Two sealed 6001 bearings carry each wheel of our trolley, and something must keep their inner rings apart when the axle nut is tightened. The axle is fixed and 12 mm in diameter. The inner rings are 12 mm bore and 17.1 mm outside. The outer rings seat against shoulders in the hub that are 28 mm apart, and the hub's bore between them is 24 mm.

The M8 nut clamps washer, bearings and your part against a shoulder on the axle, with up to 8 kN. The part must not touch the bearings' seals or the turning hub, and it must slide on by hand. Damp may reach it. Four to a trolley, so 400 a year.

Its length is what matters: 28 mm, the same as the distance between the hub's shoulders. Shorter, and the nut would load the bearings sideways through their balls; longer, and the outer rings would not both seat.

A plain sleeve does it, turned from mild steel S235 bar and zinc plated against damp. The outside is 15.88 mm, a stock bar size that stays inside the 17.1 mm inner ring and 4 mm clear of the hub all round. The bore is 12.2 mm, so it slides over the axle with its plating on.

The outer edges have 0.3 mm chamfers, which leaves 66 mm² of end face. At 8 kN that is 121 MPa, about half of the steel's yield.

CAD program (build123d, mm):

```python
"""Bearing spacer."""

from build123d import *

SLIM = 15.875
BEARING_W = 8
HUB_IN = -20
HUB_OUT = 24
X, Y, Z = Vector(1, 0, 0), Vector(0, 1, 0), Vector(0, 0, 1)
ON = (Align.CENTER, Align.CENTER, Align.MIN)


def at(origin, z=Z, x=None):
    return Location(Plane(origin, x_dir=x if x is not None else (Y if abs(Vector(z).X) > 0.99 else X - z * X.dot(z)), z_dir=z))


def drilled(shape, bores):
    with BuildPart() as part:
        add(shape)
        for bore in bores:
            with Locations(at(bore.start, bore.way)):
                Cylinder(bore.d / 2, bore.depth, align=ON, mode=Mode.SUBTRACT)
    return part.part


def sleeve(outside, bore, length, edge=0.3):
    r, b = outside / 2, bore / 2
    return [(b, 0), (r - edge, 0), (r, edge), (r, length - edge), (r - edge, length), (b, length)]


SPACER = sleeve(SLIM, 12.2, HUB_OUT - HUB_IN - 2 * BEARING_W)
profile = SPACER
bores = ()

with BuildPart() as part:
    with BuildSketch(Plane.XZ):
        add(Face(Wire.make_polygon(profile)))
    revolve(axis=Axis.Z)

result = drilled(part.part, bores) if bores else part.part
```
